The tail of a spraying drone needs a cover on top, which also carries two positioning antennas and the tail tub. Positions are from the frame's rear edge, 1.5 mm behind its flat deck, on the centre line; forward is plus.

The deck has M4 threads 60 mm either side at +46 mm, and 88 mm either side at +16 mm. Behind the deck hangs a tub, 317 mm wide at the frame and 220 mm wide 112 mm further back, measured to its corners before they are rounded by 16 mm. It holds a 120 g radar and is screwed up into this part, 100 mm either side at -18 mm and 66 mm either side at -60 mm. The antennas are 38 mm across and weigh 40 g each, with M12 studs 7 mm long. They stand 139 mm either side at +38 mm, and need a clear view of the sky. The battery's ledge starts at +69 mm. Sun, pesticide, daily hosing and 3 g landings are to be expected. 10,000 a year.

The lid lies in the sun all season, so I choose ASA, which keeps its colour and toughness outdoors. It is injection moulded with a 2 mm wall.

It is a shallow tray turned upside down, 22 mm high, with sloping edges that shed water and release from the mould. In plan, measured to the corners before they are rounded by 16 mm, it is 372 mm wide at the front, to carry the antennas out to the sides, and narrows to the tub's 220 mm at the back. Rounded, it is 355 mm wide over all. The front edge stops at +65 mm, behind the battery's ledge. The flat top gives each antenna a level seat with a 12.4 mm hole. At 2 mm it leaves enough of the stud for a nut.

Four wells take the M4 screws down to 3 mm seats on the deck. Everything behind the deck's edge hangs free for some 114 mm, with the tub and radar under it. Two ribs, 8 mm deep, run from over the deck to near the back and stiffen this overhang. Four hollow bosses take the tub's tapping screws from below, so the top stays unbroken there.

The model, in build123d:

```python
"""Tail lid. x is right, y forward, z up; the frame's rear edge lies at y = -302 and its deck at z = 478."""

import functools
from collections import namedtuple
from math import hypot, radians, tan
from build123d import *

DRAFT = 1  # degrees, on castings and mouldings
SHELL_WALL = 2
CLEAR = {3: 3.4, 4: 4.5, 5: 5.5}  # ISO 273 medium
SIDES = (1, -1)
FRAME_HEIGHT = 88
FRONT_Z, FRONT_BACK_Y, NOSE_Y = 292, 238, 490
REAR_Z = 390
REAR_DECK = REAR_Z + FRAME_HEIGHT
NOSE_PLAN = [(112, 436), (66, NOSE_Y)]
TAB_THICK = 3
Skin = namedtuple("Skin", "half corner rows")
NOSE = Skin([(144, 299), (117, 438), (69, 495)], 12, [(306, 0, 0, 0), (345, 1, 1, 1), (378, 2.4, 3, 3), (396, 4, 9, 8), (412, 10, 28, 22)])
CHIN = Skin([(186, FRONT_BACK_Y), (133, 330), *NOSE_PLAN], 8, [(FRONT_Z, 0, 0, 0), (269, 7, 7, 6), (246, 30, 28, 12)])
TAIL_LID = Skin([(110, -414), (186, -237)], 16, [(REAR_DECK, 0, 0, 0), (490, 4, 2, 1), (500, 18, 10, 4)])
TAIL_TUB = Skin([(110, -414), (158.4, -301.3)], 16, [(REAR_DECK, 0, 0, 0), (450, 4, 11, 0.6), (420, 16, 24, 1.3), (400, 40, 36, 2)])
LID_SCREWS = [(60, -256), (88, -286)]
TUB_SCREWS = [(100, -320), (66, -362)]
RTK_AT = (139, -264)


def paired(spots):
    return [(side * x, y) for x, y in spots for side in SIDES]


def symmetric(half):
    return [*half, *((-x, y) for x, y in reversed(half))]


LID_TOP = TAIL_LID.rows[-1][0]


def plan(points, radius=0):
    with BuildSketch(mode=Mode.PRIVATE) as sketch:
        Polygon(*points, align=None)
        if radius:
            fillet(sketch.vertices(), radius)
    return sketch.sketch


def oblong(x0, x1, y0, y1, radius=0):
    return plan([(x0, y0), (x1, y0), (x1, y1), (x0, y1)], radius)


def moved_in(points, steps):
    """An anticlockwise polygon with each side moved in by its own step."""
    lines = []
    for (x0, y0), (x1, y1), step in zip(points, points[1:] + points[:1], steps):
        length = hypot(x1 - x0, y1 - y0)
        nx, ny = (y0 - y1) / length, (x1 - x0) / length
        lines.append((nx, ny, nx * x0 + ny * y0 + step))
    return [((c * e - b * f) / (a * e - b * d), (a * f - c * d) / (a * e - b * d)) for (a, b, c), (d, e, f) in zip(lines[-1:] + lines, lines)]


def prism(sketch, z0, z1, draft=DRAFT, edge=0):
    """The sketch at z0, narrowing by its draft to z1, where its edge may be rounded."""
    with BuildPart(mode=Mode.PRIVATE) as body:
        extrude(sketch, abs(z1 - z0), taper=draft)
        if edge:
            fillet(body.faces().sort_by(Axis.Z)[-1].edges(), edge)
    return Pos(0, 0, z0) * (body.part if z1 > z0 else body.part.mirror(Plane.XY))


def pad(sketch, z0, z1, draft=DRAFT, edge=0, on=Pos(), mode=Mode.ADD):
    add(on * prism(sketch, z0, z1, draft, edge), mode=mode)


def cones(spots, d, z0, z1, draft=DRAFT, on=Pos()):
    """Round pins, d across at z0 and narrowing to z1; a negative draft widens them."""
    height, planes = abs(z1 - z0), [Plane((x, y, z0), (3, 1, 0), (0, 0, z1 - z0)) for x, y in spots]
    if draft:
        return [on * Solid.make_cone(d / 2, d / 2 - height * tan(radians(draft)), height, plane) for plane in planes]
    return [on * Solid.make_cylinder(d / 2, height, plane) for plane in planes]


def boss(spots, d, z0, z1, draft=DRAFT, on=Pos()):
    add(cones(spots, d, z0, z1, draft, on))


def core(spots, d, z0, z1, draft=DRAFT, on=Pos()):
    add(cones(spots, d, z0, z1, draft, on), mode=Mode.SUBTRACT)


def eased(rows, at):
    """The row at a value of the first column, on curves through the rows that never overshoot them."""
    rates = [[(v - u) / (b[0] - a[0]) for u, v in zip(a, b)] for a, b in zip(rows, rows[1:])]
    slopes = [rates[0], *([2 * p * q / (p + q) if p * q > 0 else 0 for p, q in zip(a, b)] for a, b in zip(rates, rates[1:])), rates[-1]]
    k = sum((at - row[0]) * (rows[-1][0] - rows[0][0]) > 0 for row in rows[1:-1])
    step = rows[k + 1][0] - rows[k][0]
    t = (at - rows[k][0]) / step
    return [(1 + 2 * t) * (1 - t) ** 2 * a + t * (1 - t) ** 2 * step * p + t * t * (3 - 2 * t) * b + t * t * (t - 1) * step * q
            for a, b, p, q in zip(rows[k], rows[k + 1], slopes[k], slopes[k + 1])]


@functools.cache
def skin(name, wall=0):
    """A shell's outer body, lofted from its rim; with wall, the room inside it."""
    half, corner, rows = {"nose": NOSE, "chin": CHIN, "lid": TAIL_LID, "tub": TAIL_TUB}[name]
    rim, end, count = rows[0][0], rows[-1][0], 10
    end -= wall if end > rim else -wall
    sections = []
    for k in range(count + 1):
        z = rim + (end - rim) * k / count
        rear, side, front = (v + wall * hypot(1, (w - v) / 0.01) for v, w in zip(eased(rows, z)[1:], eased(rows, z + 0.01)[1:]))
        flank = [side] * (len(half) - 1)
        sections.append(Pos(0, 0, z) * plan(moved_in(symmetric(half), [*flank, front, *flank, rear]), corner - wall))
    return Solid.make_loft([section.wire() for section in sections])


def wells(body, spots, d, z0, z1, on=Pos(), seat=TAB_THICK, width=8.5):
    """Screw wells that reach from a shell's outside (z1) to a seat on its joint face (z0)."""
    floor = z0 + (seat if z1 > z0 else -seat)
    add([solid for tower in cones(spots, width + 3.5, z0, z1, -DRAFT, on) for solid in (tower & body).solids()])
    core(spots, width, floor, z1, -DRAFT, on)
    core(spots, d, z0, floor, 0.5, on)


with BuildPart() as lid:
    add(skin("lid"))
    add(skin("lid", SHELL_WALL), mode=Mode.SUBTRACT)
    wells(skin("lid", SHELL_WALL / 2), paired(LID_SCREWS), CLEAR[4], REAR_DECK, LID_TOP + 5)
    boss(paired(TUB_SCREWS), 7.4, LID_TOP - SHELL_WALL, REAR_DECK)
    core(paired(TUB_SCREWS), 2.8, REAR_DECK, LID_TOP - 5, 0.5)
    core(paired([RTK_AT]), 12.4, LID_TOP, LID_TOP - SHELL_WALL)
    for side in SIDES:  # ribs that carry the overhang
        pad(oblong(-0.7, 0.7, -388, -248), LID_TOP - SHELL_WALL, LID_TOP - 10, on=Pos(side * 36, 0))

result = lid.part
```
